Each end of a control console is carried by one arm on a steel column; the arm also carries a push handle. Use y forward from the column's front face and z from the floor.

- Column: two M8 bolts run front to back at z 765 and 815.
- Console: its flat back runs from (50, 852) to (26, 893.6) and must rest on the arm. Its end face is 12.5 mm outboard of the bolts, and the arm may not stand out past it.
- Handle: a 22 mm tube, centred at (12.6, 908.4), rising forward at 42° to the horizontal, square to its seat.
- Leads leave the column below, so stay above z 700.

People push and steer the whole machine on its castors by the handle: 300 N any way at its grip, at (124, 1009) and up to 185 mm inboard of the arm. Indoor use. 400 a year.

One piece has to offer three faces at three angles: column, console back and handle seat. All three lie in one side profile, so I cut that profile by laser from 25 mm S235 plate. Nothing needs folding, and only the two bolt holes are drilled. Console and handle are welded on.

- At 25 mm thick, the arm is flush with the console's end and leaves 1.5 mm each side of the 22 mm tube for its weld.
- The lower part is 25 mm deep and runs from z 735 to 837, with a flat front for the bolt heads.
- Above it the profile widens to meet the console's back along its full 48 mm.
- The top slopes square to the handle and is 39 mm long, with the tube near its middle.

The weakest section is at the upper 9 mm bolt hole. The worst pull in the arm's plane gives 300 × 0.224 = 67 N m over 16 × 25² / 6 = 1,667 mm³, or 40 MPa. A pull at the grip's inboard end adds sideways bending and twist, but the total stays far below the yield, which is 225 at this thickness. Each arm weighs about 1 kg.

CAD program (build123d, mm):

```python
"""Console arm. The column's front face is at y = 250, the floor at z = 0 and the middle of the arm's thickness at x = 0."""

from math import cos, radians, sin, tan
from build123d import *

CLEAR = {3: 3.4, 4: 4.5, 5: 5.5, 6: 6.6, 8: 9, 10: 11}
COLUMN_FRONT = 250
CONSOLE_Y, CONSOLE_Z, CONSOLE_SLOPE = 300, 852, 30
CONSOLE_H = 48
CONSOLE_ARM_T, CONSOLE_ARM_BOTTOM, CONSOLE_BOLTS = 25, 735, (765, 815)
CONSOLE_HEEL = (CONSOLE_Y - CONSOLE_H * sin(radians(CONSOLE_SLOPE)), CONSOLE_Z + CONSOLE_H * cos(radians(CONSOLE_SLOPE)))
PUSH_RISE = 42
SIDE = Plane.YZ
FRONT = Plane(origin=(0, 0, 0), x_dir=(0, 0, 1), z_dir=(0, 1, 0))
CUT = Mode.SUBTRACT
FAR = 1000


def rounded_line(points, radii, closed=False):
    """A line through the points, each corner rounded by its radius."""
    points, runs, edges = [Vector(p) for p in points], [], []
    for i, (p, r) in enumerate(zip(points, radii)):
        if not r:
            runs.append((p, None, p))
            continue
        back, on = (points[i - 1] - p).normalized(), (points[(i + 1) % len(points)] - p).normalized()
        half = radians(back.get_angle(on)) / 2
        runs.append((p + back * (r / tan(half)), p + (back + on).normalized() * (r / sin(half) - r), p + on * (r / tan(half))))
    for i, (start, middle, end) in enumerate(runs):
        if middle is not None:
            edges.append(Edge.make_three_point_arc(start, middle, end))
        onward = runs[(i + 1) % len(runs)][0]
        if (closed or i < len(runs) - 1) and (onward - end).length > 1e-6:
            edges.append(Edge.make_line(end, onward))
    return Wire(edges)


def outline(*corners):
    """A face inside corners (u, v) or (u, v, radius)."""
    return Face(rounded_line([c[:2] for c in corners], [c[2] if len(c) > 2 else 0 for c in corners], closed=True))


def disc(d, at=(0, 0)):
    return Pos(*at) * Face(Wire.make_circle(d / 2))


def prism(plane, face, start, end, mode=Mode.ADD):
    extrude(plane.offset(start) * face, amount=end - start, dir=plane.z_dir, mode=mode)


def holes(plane, points, d, start=-FAR, end=FAR):
    extrude([plane.offset(start) * disc(d, p) for p in points], amount=end - start, dir=plane.z_dir, mode=CUT)


front, (y, z) = COLUMN_FRONT + CONSOLE_ARM_T, CONSOLE_HEEL
top = z + (y - COLUMN_FRONT) / tan(radians(PUSH_RISE))
with BuildPart() as piece:
    prism(SIDE, outline((COLUMN_FRONT, CONSOLE_ARM_BOTTOM), (front, CONSOLE_ARM_BOTTOM, 20), (front, CONSOLE_Z - 15, 10), (CONSOLE_Y, CONSOLE_Z), CONSOLE_HEEL, (COLUMN_FRONT, top)), -CONSOLE_ARM_T / 2, CONSOLE_ARM_T / 2)
    holes(FRONT, [(z, 0) for z in CONSOLE_BOLTS], CLEAR[8])

result = piece.part
```
